- Frames the loading opening under an instrument's door and holds the door's two magnetic catches.
- Datum: x forward from the rear face, y right from the middle, z up from the bench.
- Upper face at z 123. It meets a partition at y -117.5, an end panel at y 253.5 and the front sheets, whose outer face is at x 484.7.
- The tip rack is lowered through: y -102 to 230, front edge x 444.
- Frame walls end at x 350; the left one's inner face is at y -117.5; from x 330 on, the right one is no higher than z 118.
- Finger recess in the front: 109 mm wide inside, centred on y 68, back face at x 468.
- Catches: cups with a 10 mm thread at x 469, y -94 and 231; nuts below, 16 mm across flats.
- Loads: the door opens with under 20 N at its grip; a 1.1 kg rack may be set down here.
- Wiped with 70% ethanol. 300 a year.

Hands and racks pass this edge on every run, so the opening is lined with flanges turned down by 14 mm instead of raw sheet edges. It is 338 mm wide, 3 mm more than the rack on each side, and its front edge is at x 456, 12 mm ahead of the rack.

The flanges also give stiffness where the sheet is narrow: behind the finger recess only 468 - 456 = 12 mm of the top remains.

All three flanges fold out of one blank. The side ones stop at x 442, 14 mm short of the front one, because the front flange takes that strip of the blank. This leaves 18 mm of raw edge in each front corner, from x 442 to 460, between the flanges' bare ends; the corner is cut 1 mm past both bends, so that the sheet doesn't tear there. All cut edges are broken by 0.25 mm on both faces before the part is coated. Breaking only those over 35 mm long would leave these corners sharp where hands pass and, at x 348, the rear edges of the top and of the side flanges.

Two 10.3 mm holes take the catch cups. They lie in the front strip, clear of the bend, so the nuts have flat sheet to clamp.

At the rear left corner the top runs 350 - 348 = 2 mm past the end of the frame wall. A plain corner would touch the wall's inner face, with no gap even for the powder coat, so it has a notch, 3 mm along x and 1 mm along y, which keeps the top 1 mm clear of the wall.

The part is 1.5 mm steel DC01, laser-cut and bent, welded to partition, end panel and front, then powder-coated.

CAD program (build123d, mm):

```python
"""Sill top."""

from math import sqrt
from build123d import *

Z = Vector(0, 0, 1)
CUT = Mode.SUBTRACT
EDGE_BREAK = 0.25  # on all cut edges
SHEET = 1.5
BEND = 3
RELIEF = 1  # the opening's front corners are cut so far past the bends
HALF = 255
FRONT_C = Vector(-314, 169)
FRONT_R = 800
SILL_Z, SILL_BACK, SILL_OPEN, SILL_SIDES, SILL_LIP = 123, 348, 456, (-105, 233), 14
DOOR_Y = 68
RECESS_W = 112
RECESS_X = 468
MID, CHAMBER = 64, 363
LEFT = MID - CHAMBER / 2
WALL_FRONT, WALL_GAP = 350, 1  # the frame's left wall ends here, with its inner face at LEFT
CATCHES = [(469, -94), (469, 231)]
CUP_D = 10


def arc_x(z, centre=FRONT_C, r=FRONT_R):
    return centre.X + sqrt(r * r - (z - centre.Y) ** 2)


def side(y):
    """The plane for a side view at y; it extrudes toward -y."""
    return Plane.XZ.offset(-y)


def area(us, vs, mode=Mode.ADD):
    with Locations((min(us), min(vs))):
        Rectangle(abs(us[1] - us[0]), abs(vs[1] - vs[0]), align=Align.MIN, mode=mode)


def flank(points, t=SHEET):
    """The section of a bent sheet: its outer line turns left at each point (u, v, outer radius)."""
    corners, radii = [Vector(*p[:2]) for p in points], [p[2] for p in points[1:-1]]
    normals = [Z.cross(b - a).normalized() for a, b in zip(corners, corners[1:])]
    inner = [p + (m + n) * (t / (1 + m.dot(n))) for p, m, n in zip(corners, normals[:1] + normals, normals + normals[-1:])]
    with BuildSketch() as section:
        with BuildLine():
            FilletPolyline(*corners, radius=radii)
            FilletPolyline(*inner, radius=[r - t for r in radii])
            Line(corners[0], inner[0])
            Line(corners[-1], inner[-1])
        make_face()
    return section.sketch


def bent(plane, points, length, t=SHEET):
    add(Solid.extrude(plane * flank(points, t).face(), plane.z_dir * length))


def brushed(sheet, edge):
    """A sheet with the cut edges of both its faces broken; with edge 0, as it leaves laser and brake."""
    skins = sheet.faces().filter_by(lambda f: 2 * f.area > SHEET * sum(e.length for e in f.edges()))
    edges = [e for f in skins for e in f.edges()]
    rims = [e for e in edges if edges.count(e) == 1]  # two skins share the others
    return chamfer(rims, edge) if edge else sheet


edge = EDGE_BREAK

(left, right), low = SILL_SIDES, SILL_Z - SILL_LIP
with BuildPart() as top:
    with BuildSketch(Plane.XY.offset(SILL_Z)):
        area((SILL_BACK, arc_x(SILL_Z)), (LEFT, HALF - SHEET))
        area((0, SILL_OPEN + BEND + RELIEF), (left - BEND - RELIEF, right + BEND + RELIEF), CUT)  # the flanges fill the relief, except in the corners
        area((0, WALL_FRONT + WALL_GAP), (LEFT - 1, LEFT + WALL_GAP), CUT)  # the notch at the frame's wall
        with Locations((RECESS_X + 20, DOOR_Y)):
            RectangleRounded(40, RECESS_W - 2 * SHEET, SHEET, mode=CUT)
        with Locations(*CATCHES):
            Circle(CUP_D / 2 + 0.15, mode=CUT)
    extrude(amount=-SHEET)
    bent(side(right), [(SILL_OPEN + 2 * BEND, SILL_Z), (SILL_OPEN, SILL_Z, BEND), (SILL_OPEN, low)], right - left)
    bent(Plane.YZ.offset(SILL_BACK), [(left, low), (left, SILL_Z, BEND), (left - 2 * BEND, SILL_Z)], SILL_OPEN - SILL_BACK - SILL_LIP)
    bent(Plane.YZ.offset(SILL_BACK), [(right + 2 * BEND, SILL_Z), (right, SILL_Z, BEND), (right, low)], SILL_OPEN - SILL_BACK - SILL_LIP)

result = brushed(top.part, edge)
```
